The rear bay of a quadcopter body has a floor and a roof joined by corner posts. This upright piece on the centre line braces them against lengthwise racking.

- Datum: y forward from the frame's centre, heights from the floor's top face, mm
- Roof underside at 24; floor and roof are 2 thick
- Slots 2.1 wide and 6.56 long with round ends: in the floor at y = -77 and -42.5, in the roof at y = -71.8 and -56
- A battery lies on the roof, so nothing may stand above it
- A video board 30 x 30 x 10, centred at y = -47, stands across the centre line on spacers 8 high. It must fit with this piece in place
- Main electronics reach back to y = -18; the floor ends at y = -85
- In a crash the battery pushes the roof lengthwise with up to 130 N
- 800 a year, cheap, non-conducting

A flat plate on edge is stiff in just the direction that racks, so 2 mm phenolic laminate is enough, routed in one set-up. If the spine took the whole 130 N alone, its two roof tabs of 5 x 2 mm would see 130 / 20 = 6.5 MPa in shear.

The tabs are 1.9 mm high and end just inside the far faces, so the battery lies flat. Their corners stand in the slots' round ends with 0.05 mm of play. Reliefs beside each tab let the long edges seat on floor and roof.

The video board would otherwise collide with the plate, so it passes through a window 33 mm long and 12.5 mm high. The sill is 7 mm up, 1 mm below the board. That leaves 4.5 mm of plate above the window and 3.5 mm in front, the slimmest part. The rear edge leans 3 mm.

The model, in OpenSCAD:

```openscad
// Spine. Drawn flat: x is the frame's y, and y the height above the ground, with the floor's top face at Z_DECK = 14.

$fn = 96;

PLATE_T = 2;
ARM_T = 6;
TAB_H = PLATE_T - 0.1; // tabs end just under the far face
RELIEF_R = 0.9;
CAP_H = 3;
WASHER_FLOOR = 1;
REAR_POST_H = 24;
Z_BOTTOM = CAP_H + WASHER_FLOOR;
Z_ARM = Z_BOTTOM + PLATE_T;
Z_MIDDLE = Z_ARM + ARM_T;
Z_DECK = Z_MIDDLE + PLATE_T;
Z_TOP = Z_DECK + REAR_POST_H;
SPINE_REAR = -80;
SPINE_RAKE = 3;
SPINE_FRONT = -27;
SPINE_TAB_L = 5;
SPINE_TOP_TABS = [-71.8, -56];
SPINE_BOTTOM_TABS = [-77, -42.5];
VIDEO_Y = -47;
VIDEO_BAY_L = 33;
VIDEO_BAY_H = 12.5;
VIDEO_BAY_R = 1;
VIDEO_SILL = 7;

// An upright plate's sketch with tabs at [y, z] on its edges, and a relief at each side of their roots.
module tabbed(corners, tabs, tab_length) {
    difference() {
        union() {
            polygon(corners);
            for (p = tabs)
                translate(p) square([tab_length, 2 * TAB_H], center = true);
        }
        for (p = tabs, side = [-1, 1])
            translate(p + [side * (tab_length / 2 + RELIEF_R), 0]) circle(RELIEF_R);
    }
}

module rounded_rectangle(size, r) {
    offset(r) offset(delta = -r) square(size);
}

corners = [
    [SPINE_REAR, Z_DECK],
    [SPINE_FRONT, Z_DECK],
    [SPINE_FRONT, Z_TOP],
    [SPINE_REAR + SPINE_RAKE, Z_TOP]
];
tabs = concat([for (y = SPINE_BOTTOM_TABS) [y, Z_DECK]], [for (y = SPINE_TOP_TABS) [y, Z_TOP]]);

linear_extrude(PLATE_T)
    difference() {
        tabbed(corners, tabs, SPINE_TAB_L);
        translate([VIDEO_Y - VIDEO_BAY_L / 2, Z_DECK + VIDEO_SILL])
            rounded_rectangle([VIDEO_BAY_L, VIDEO_BAY_H], VIDEO_BAY_R);
    }
```
